- The dry, pressure-tight tube round a pipe camera's motor and electronics.
- Datum: its front face; lengths run rearward.
- Outside: a clamp bored 45.1 mm grips the first 11 mm or so. Overall length 110.1 mm.
- Front neighbour: a plug 41.9 mm across with an O-ring of 1.5 mm cord in a 39.5 mm groove at 2.5 mm, then an M41×1 thread from 6.5 to 11 mm, and a plain end 39 mm across that reaches to 23.9 mm.
- Rear neighbour: a cap that is pushed in without turning. It is 39.9 mm across with an O-ring of 1.5 mm cord in a 37.5 mm groove, 10 mm from the tube's end. Its last 5.3 mm are 41.1 mm across, with four radial M2 threads 3 mm from the end.
- Inside: a 38 mm round circuit board.
- 30 m of water, 0.3 MPa. 60 a year.

Two O-rings have to slide into this tube unharmed, and that decides its bores. It is turned from aluminium 6061-T6, 45 mm outside.

At the front a 42 mm seat with a 20° cone takes the first O-ring, and the M41×1 thread follows, with a run-out groove behind it. The gap at the seal is 1.25 mm, so the 1.5 mm cord is squeezed by 17%.

At the rear the four screw holes could cut the cap's O-ring as it passes. So the last 5.5 mm are bored to 41.2 mm, and the holes lie there. A 20° cone then leads the ring into the 40 mm bore where it seals, beyond the holes.

Between the ends the bore is 39.5 mm, which clears the plug's plain end by 0.25 mm and the board by 0.75 mm all round, and leaves 2.75 mm of wall. Behind the cone at the mouth, the thinnest wall is 1.5 mm, at the front seat, where the water's pressure makes 0.3 × 22.5/1.5 = 4.5 MPa. The screw heads are countersunk.

The model, in build123d:

```python
"""Camera barrel. The cap's O-ring passes the screw holes in a wider bore, and seals beyond them.

Z runs rearward, and the front face lies at z = 36.5.
"""

import math
from build123d import *

CAMERA_D = 45
CAMERA_L = 162.6
FACE_Z = -11
LENS_RING_H = 2
LENS_Z = FACE_Z - LENS_RING_H
CAMERA_END = LENS_Z + CAMERA_L
BARREL_AT = 36.5
BARREL_SEAT = 42
BARREL_THREAD = 41
BARREL_BORE = 40
SEAT_L = 4.5
PLUG_L = 11
BARREL_END = CAMERA_END - 3
CAP_PILOT = 41.2
CAP_PILOT_L = 5.5
CAP_SEAT = 40
CAP_L = 13
CLEAR = {1.6: 1.8, 2: 2.4, 2.5: 2.9, 3: 3.4, 4: 4.5, 5: 5.5, 6: 6.6}
EDGE = 0.3
LEAD_IN = (0.5, 20)
DOWN = (Align.CENTER, Align.CENTER, Align.MAX)
CUT = Mode.SUBTRACT
TO_X = Rot(0, 90, 0)
OVER = Rot(180, 0, 0)


def outline(points, plane=Plane.XY, radius=0):
    """A sketch through corners, all rounded by radius."""
    turning = sum(a[0] * b[1] - b[0] * a[1] for a, b in zip(points, [*points[1:], points[0]]))
    with BuildSketch(plane) as sketch:
        Polygon(*(points if turning > 0 else points[::-1]), align=None)
        if radius:
            fillet(sketch.vertices(), radius)
    return sketch.sketch


def stepped(start, outside, inside=(), edge=EDGE):
    """The half section of a turned piece: steps of (diameter, up to z) outside and inside, with lead-in chamfers."""
    def corners(steps):
        return [(d / 2, z) for (d, end), begin in zip(steps, [start] + [s[1] for s in steps]) for z in (begin, end)]
    ring = [Vector(p) for p in corners(outside) + corners(inside or [(0, outside[-1][1])])[::-1]]
    points = []
    for a, b, c in zip([ring[-1], *ring], ring, [*ring[1:], ring[0]]):
        if edge and b.X > 0 and (b - a).cross(c - b).Z > 0:
            size = min(edge, 0.4 * (b - a).length, 0.4 * (c - b).length)
            points += [b + (a - b).normalized() * size, b + (c - b).normalized() * size]
        else:
            points.append(b)
    return outline([(p.X, p.Y) for p in points], Plane.XZ)


def groove(d0, d1, z, width):
    revolve(outline([(d0 / 2, z), (d1 / 2, z), (d1 / 2, z + width), (d0 / 2, z + width)], Plane.XZ), Axis.Z, mode=CUT)


def drilled(places, d, depth, point=False):
    """Holes that go down the -Z of each place."""
    with Locations(*places):
        Cylinder(d / 2, depth, align=DOWN, mode=CUT)
        if point:
            with Locations((0, 0, -depth)):
                Cone(0, d / 2, d / 2 * math.tan(math.radians(20)), align=DOWN, mode=CUT)


def lead_in(places, d, width, angle):
    """Cones at the mouths of bores."""
    with Locations(*places):
        Cone(d / 2, d / 2 + width, width / math.tan(math.radians(angle)), align=DOWN, mode=CUT)


CAP_SCREW_SINK = 0.15
CAP_SCREW_SEATS = [Pos(0, 0, BARREL_END - 3) * Rot(0, 0, turn) * TO_X * Pos(0, 0, CAMERA_D / 2) for turn in range(0, 360, 90)]


def camera_barrel_blank():
    front = BARREL_AT + PLUG_L + 2.5
    with BuildPart() as barrel:
        revolve(stepped(BARREL_AT, [(CAMERA_D, BARREL_END)], [(BARREL_SEAT, BARREL_AT + SEAT_L + 0.3), (BARREL_THREAD, front), (BARREL_BORE - 0.5, BARREL_END - CAP_L - 1),
                                                             (CAP_SEAT, BARREL_END - CAP_PILOT_L), (CAP_PILOT, BARREL_END)]), Axis.Z)
        groove(BARREL_THREAD, BARREL_THREAD + 0.4, front - 2.5, 2.5)
        lead_in([Pos(0, 0, BARREL_AT) * OVER], BARREL_SEAT, *LEAD_IN)
        lead_in([Pos(0, 0, BARREL_END - CAP_PILOT_L)], CAP_SEAT, (CAP_PILOT - CAP_SEAT) / 2, LEAD_IN[1])
        lead_in([Pos(0, 0, BARREL_END - CAP_L - 1)], BARREL_BORE - 0.5, (CAP_SEAT - BARREL_BORE + 0.5) / 2, LEAD_IN[1])
    return barrel.part


with BuildPart() as barrel:
    add(camera_barrel_blank())
    drilled(CAP_SCREW_SEATS, CLEAR[2], 3)
    lead_in(CAP_SCREW_SEATS, CLEAR[2], 1.12 * 2 + CAP_SCREW_SINK - CLEAR[2] / 2, 45)

result = barrel.part
```
